- Job: guard the cables and hoses that rise through the base joint of a welding robot, and keep the joint's grease away from them.
- Datum: the deck of the base, with heights measured upward.
- Below the deck, the base has a through bore of 85 mm, 32 mm deep. The tube stands in it and doesn't turn.
- A gear with a 92 mm bore spins round the tube at about 800 rpm, from 89 to 186 mm up.
- A lip seal for an 85 mm shaft sits in the turret from 203 to 215 mm up and turns round the tube at up to 21 rpm.
- The bundle inside measures 72 mm across and must not meet a sharp edge.
- 500 a year.

The tube has to fit between a 72 mm bundle and a 92 mm spinning bore. Three-inch pipe, 88.9 mm outside, leaves 1.55 mm to the gear all round. Its 78 mm bore gives the bundle 3 mm all round, inside a 5.45 mm wall. Only the ends need close turning.

The lower end is turned to 85.08 mm over 30 mm, so it presses into the base and closes the grease's way down. The step up to 88.9 mm lands on the deck and sets the height.

The upper end is turned down to 85 mm from 190 to 222 mm. The seal therefore has 13 mm of track below it and 7 above, and slides on over a 1.5 mm chamfer. That track is ground and hard chromed, because plain S235 would wear under the lip. Chamfers of 1.5 mm at both ends of the bore keep edges off the cables.

The model, in build123d:

```python
"""J1 cable tube."""

import math
from build123d import *

CUT = Mode.SUBTRACT
LEAD = 0.6
TIGHT = 0.08
HERE = Location()
J1_SEAL = (85, 110, 12)
J1_TUBE = [(78, -30, -1.5), (85 + TIGHT, -30, -LEAD), (85 + TIGHT, 0), (88.9, 0), (88.9, 190, -1), (J1_SEAL[0], 190), (J1_SEAL[0], 222, -1.5), (78, 222, -1.5)]


def corners(points):
    """Each corner of an outline as (start, middle, end). A third number rounds it, or chamfers it if negative."""
    out = []
    for before, here, after in zip([points[-1], *points], points, [*points[1:], points[0]]):
        p, size = Vector(*here[:2]), here[2] if len(here) > 2 else 0
        a, b = (Vector(*before[:2]) - p).normalized(), (Vector(*after[:2]) - p).normalized()
        half = math.radians(a.get_angle(b)) / 2
        back = size / math.tan(half) if size > 0 else -size
        out.append((p + a * back, p + (a + b).normalized() * (size / math.sin(half) - size) if size > 0 else None, p + b * back))
    return out


def outline(points):
    if sum(p[0] * q[1] - p[1] * q[0] for p, q in zip(points, [*points[1:], points[0]])) < 0:
        points = points[::-1]
    turns, edges = corners(points), []
    for (start, middle, end), (following, _, _) in zip(turns, [*turns[1:], turns[0]]):
        if middle is not None:
            edges.append(Edge.make_three_point_arc(start, middle, end))
        elif (end - start).length > 1e-6:
            edges.append(Edge.make_line(start, end))
        if (following - end).length > 1e-6:
            edges.append(Edge.make_line(end, following))
    return Face(Wire(edges))


def revolved(profile):
    return revolve(Plane.XZ * outline([(p[0] / 2, *p[1:]) for p in profile]), Axis.Z, mode=Mode.PRIVATE).solid()


def turned(profile, at=HERE, mode=Mode.ADD):
    add(at * revolved(profile), mode=mode, clean=mode == Mode.ADD)


def drill(holes):
    tools = []
    for h in holes:
        mouth = [(h.tap, 0), (h.tap, -h.tap_depth), (h.d, -h.tap_depth)] if h.tap else [(h.d, 0)]
        tool = revolved([(0, 0), *mouth, (h.d, -h.depth), (0, -h.depth - (0 if h.flat else 0.3 * h.d))])
        tools += [h.at * Pos(*p) * tool for p in h.points]
    if tools:
        add(tools, mode=CUT, clean=False)


profile = J1_TUBE
holes = ()
groove = None

with BuildPart() as part:
    turned(profile)
    if groove:
        turned(groove, mode=CUT)
    drill(holes)

result = part.part
```
